A hydraulic pump draws its oil from a press's tank through a hose. Please design the connection that the press builder welds to the tank's mild steel wall, one per pump unit, 400 a year.

The hose screws in by a stud with an M33 × 2 thread, 17 mm long. The stud seals on the connection's outer face, under a hexagon of 41 mm across flats. Oil flows at up to 28 L/min, with no pressure beyond that of the tank. The joint carries the hose's weight and the torque of tightening the stud. The thread must still take the stud after welding, and the piece is handled loose before that.

Welding to a mild steel wall settles the material: S235. A round piece with one thread is turned from bar and tapped.

Heat is the main concern, so the weld is kept away from the thread in both directions. The outside is 70 mm, which puts 18.5 mm of steel between weld and thread. The length is 25 mm; the stud uses the outer 17 mm, and the last 8 mm next to the wall stays free. The thread goes right through, so there is no blind end to collect chips or choke the flow.

The hexagon measures about 47 mm over its corners. Inside a 2 mm chamfer, the outer face is still 66 mm across, so the seal lies wholly on flat metal. The edge at the wall has a 0.5 mm chamfer. The piece is tumbled to take off burrs before anyone handles it.

The model, in FreeCAD:

```python
"""Suction boss."""

import FreeCAD as App
import Part
from FreeCAD import Vector

EDGE_BREAK = 0.5  # chamfer on cut edges that a hand meets
BOSS_L = 25
SUCTION_BOSS_D = 70
STUD_PORT = 33


def half_section(*points):
    """Radius and height of a round piece's outline, to revolve about Z."""
    corners = [Vector(r, 0, z) for r, z in points]
    return Part.Face(Part.makePolygon(corners + corners[:1]))


def boss_outline(d):
    return [(d / 2 - EDGE_BREAK, -BOSS_L), (d / 2, EDGE_BREAK - BOSS_L), (d / 2, -2), (d / 2 - 2, 0)]


d = SUCTION_BOSS_D
thread = STUD_PORT

profile = half_section((thread / 2, -BOSS_L), *boss_outline(d), (thread / 2, 0))
boss = profile.revolve(Vector(0, 0, 0), Vector(0, 0, 1), 360)

result = boss
Part.show(result)
```
